Inside an RF matching box a 4 mm copper rod has to be joined to the solder cup of a type N socket, in line with it, and carry 4.5 A at 13.56 MHz. Taking the cup's mouth as zero, the cup is 2.4 mm in bore and 4 mm deep in a 3.1 mm contact, the rod's end stands 3 mm away, and a circuit board lies across the axis at 11 mm; both joints are soft soldered, and 400 are needed each year.

The rod is wider than the cup, so the joint is a small stepped adapter, turned from C360 brass, which cuts cleanly and solders well, then silver plated for the RF current on its surface.

A pin 2.3 mm in diameter and 3.5 mm long enters the cup. That leaves 0.05 mm all round for solder, before plating, and 0.5 mm at the bottom, so the 6 mm shoulder seats on the cup's mouth and sets the depth.

The other end is bored 4.1 mm, 4 mm deep, with the same solder gap round the rod. A 3 mm solid web between pin and bore stops the rod at its place. The 6 mm body leaves a wall of 0.95 mm round the bore. It ends 7 mm from the cup, 4 mm clear of the board.

The part in OpenSCAD (millimetres):

```openscad
// Rod ferrule. z = 0 is the back of the socket's flange: the cup's mouth is at z = -5, and the rod comes from below.

$fn = 96;

eps = 0.01;

n_tail = 5;
n_cup = 2.4;
n_cup_deep = 4;
rod = 4;
rod_top = 8;
ferrule_d = 6;
ferrule_bore = rod + 0.1;
ferrule_deep = 4;
ferrule_pin = [n_cup - 0.1, n_cup_deep - 0.5];  // diameter, length

module disc(d, start, end) {
    translate([0, 0, start])
        cylinder(d = d, h = end - start);
}

module ferrule() {
    difference() {
        union() {
            disc(ferrule_d, -rod_top - ferrule_deep, -n_tail);
            disc(ferrule_pin[0], -n_tail - eps, ferrule_pin[1] - n_tail);
        }
        disc(ferrule_bore, -rod_top - ferrule_deep - eps, -rod_top);
    }
}

ferrule();
```
